The motor pod at the end of each drone arm is open outward, and rain would run into the arm's tube with its leads. A cover is needed for the pod's flat end, which is 74 mm wide and 114 mm high around a tube 60 mm across. The tube's open end, with a 56 mm bore, is flush with it. The pod is two halves clamped on the tube: they leave a gap up to 40 mm wide above and below it, and 22 mm above and below the tube's axis the pod is only 59 mm wide. Measured from the tube's axis, the end has four M4 threads, 9 mm deep, 21.5 mm to each side and 29 mm up and down, and the motors overhang it from 62 mm above and below. The cover bears only rotor wash, rain and knocks in transport, from -20 to +50 °C, and comes off for service; 400 are made a year.

A thin, knock-proof lid in weather points to glass-filled nylon, moulded in one open-and-shut tool.

The cap is 74 mm wide, 112 mm high and 21 mm deep, so it covers the tube, stays within the pod's width and height and keeps clear of the motors. Its top and bottom slope inward, which also lets it leave the mould. The wall is about 2 mm, but 1.5 to 2 mm in the sunk side fields and about 3 mm beside them and in the raised panels.

The cap alone doesn't keep rain out of the tube. Its hollow is open behind to the gaps between the pod's halves, up to 40 mm wide, and beside the pod's narrow parts, up to 4.6 mm wide, and water that runs along the tube gets in there. So the arm's designer is asked for a rubber plug in the tube's 56 mm bore, pushed in before the cap goes on. Its flange may be no wider than 59 mm, as the screw wells leave a circle of 60 mm free between them.

The screws sit in wells. Each has a 2.5 mm floor against the pod, so an M4 x 10 screw clamps solid plastic on metal and doesn't pull the hollow front in. The remaining 7.5 mm go into the thread. The wells are 8 mm wide at the floor and open outward by 1.5° a side for the mould's pins.

Inside corners have 1 mm radii and low steps 0.5 mm, since filled nylon cracks from sharp notches. The sunk side fields and the raised panels on the slopes are styling.

The part in build123d (millimetres):

```python
"""Pod cap."""

import math
from build123d import *

POD_TOP = 57
CAP_SCREWS = [(y, z) for y in (-21.5, 21.5) for z in (-29, 29)]
CAP_WALL, CAP_ROOT, STEP_ROOT = 2, 1, 0.5  # inside corners of mouldings: half the wall, and a quarter at low steps and round screw heads
CAP_H, CAP_SEAT, CAP_HALF, CAP_FIELD = 21, 2.5, 37, (10, 40, 16)  # a side field: its depth, and its half heights at the rim and at the front
DRAFT = 1.5
CLEAR = {3: 3.4, 4: 4.5, 5: 5.5, 6: 6.6, 8: 9}
X, Y, Z = Vector(1, 0, 0), Vector(0, 1, 0), Vector(0, 0, 1)
CUT, KEEP = Mode.SUBTRACT, Mode.INTERSECT
BOTH = (-1, 1)


def outline(*corners):
    """A face through corners (x, y), or (x, y, radius) where they are rounded."""
    edges, marks = [], []
    for before, corner, after in zip((corners[-1], *corners), corners, (*corners[1:], corners[0])):
        at, radius = Vector(*corner[:2]), corner[2] if len(corner) > 2 else 0
        back, on = (Vector(*before[:2]) - at).normalized(), (Vector(*after[:2]) - at).normalized()
        half = math.radians(back.get_angle(on)) / 2
        leg = radius / math.tan(half)
        marks.append((at + back * leg, at + (back + on).normalized() * (radius / math.sin(half) - radius) if radius else None, at + on * leg))
    for (start, middle, end), following in zip(marks, (*marks[1:], marks[0])):
        if middle is not None:
            edges.append(Edge.make_three_point_arc(start, middle, end))
        if (following[0] - end).length > 1e-6:
            edges.append(Edge.make_line(end, following[0]))
    return Face(Wire(edges))


def disc(d, x=0, y=0):
    return Face(Wire.make_circle(d / 2, Plane((x, y, 0))))


def mirrored(*corners):
    """The corners of one side, followed by their twins across the sketch's y axis."""
    return [*corners, *[(-c[0], *c[1:]) for c in corners[::-1]]]


def pad(faces, axis, start, end, mode=Mode.ADD, at=Location()):
    """Extrudes sketches from start to end along an axis. They are drawn in (y, z) for x, (x, z) for y and (x, y) for z."""
    plane, way = {"x": (Plane.YZ, X), "y": (Plane.XZ, Y), "z": (Plane.XY, Z)}[axis]
    low, high = sorted((start, end))
    place = at * Pos(way * low) * plane.location
    extrude([place * face for face in (faces if isinstance(faces, list) else [faces])], amount=high - low, dir=Plane(at).from_local_coords(way) - at.position, mode=mode)


def drafted(faces, plane, height, mode=Mode.ADD, angle=DRAFT):
    """Extrudes sketches from a plane, narrowing as they go, or widening if the angle is negative."""
    for face in faces if isinstance(faces, list) else [faces]:
        extrude(plane.location * face, amount=abs(height), dir=plane.z_dir * math.copysign(1, height), taper=angle, mode=mode)


def holes(spots, axis, start, end, d, at=Location()):
    pad([disc(d, *spot) for spot in spots], axis, start, end, CUT, at)


def notches(part, least=30):
    """Its sharp inside corners: the edges at which the skin turns by that many degrees or more."""
    normals = {}
    for face in part.faces():
        for edge in face.edges():
            normals.setdefault(edge, []).append(face.normal_at(edge @ 0.5))
    return ShapeList(edge for edge, sides in normals.items() if sides[0].get_angle(sides[-1]) > least and sides[0].cross(sides[-1]).dot(edge % 0.5) < 0)


def cap_hull(wall):
    """A faceted lid that slopes in at top and bottom."""
    def section(x, side, top):
        side, top = side - 1.5 * wall, top - wall
        return Plane.YZ.offset(x) * outline(*mirrored((side - 7, -top), (side, 7 - top), (side, top - 7), (side - 7, top)))

    with BuildPart() as lid:
        loft([section(0, CAP_HALF, POD_TOP - 1), section(4 - wall / 2, CAP_HALF - 0.1, POD_TOP - 1.2), section(15 - wall / 2, CAP_HALF - 0.5, 38), section(CAP_H - wall, 26 + wall, 29 + wall / 2)], ruled=True)
        if wall:
            fillet(lid.edges().filter_by(lambda edge: edge.center().X > 0.1), CAP_ROOT)
        drafted([disc(8 + 2 * wall, *spot) for spot in CAP_SCREWS], Plane.YZ.offset(0 if wall else CAP_SEAT), CAP_H, CUT, -DRAFT)
    return lid.part


def cap_fields():
    """A sunk field in each side leaves a raised band round the front."""
    depth, rim, front = CAP_FIELD
    with BuildPart() as fields:
        pad(outline((0, -rim), (depth, -front), (depth, front), (0, rim)), "y", -POD_TOP, POD_TOP)
        pad(outline((0, 1.5 - CAP_HALF), (depth, 1.3 - CAP_HALF), (depth, CAP_HALF - 1.3), (0, CAP_HALF - 1.5)), "z", -POD_TOP, POD_TOP, CUT)
    return fields.part


def cap_body():
    """With a raised panel on each slope."""
    hull = cap_hull(0)
    with BuildPart() as panels:
        add(Pos(1.5, 0, 0) * hull)
        pad([outline(*mirrored((16, s * 53), (8, s * 41))) for s in BOTH], "x", 0, CAP_H, KEEP)
    return hull + panels.part


with BuildPart() as cap:
    add(cap_body())
    add(cap_fields(), mode=CUT)
    fillet(notches(cap.part), STEP_ROOT)
    add(cap_hull(CAP_WALL), mode=CUT)
    fillet(notches(cap.part), CAP_ROOT)
    holes(CAP_SCREWS, "x", 0, CAP_SEAT, CLEAR[4])

result = cap.part
```
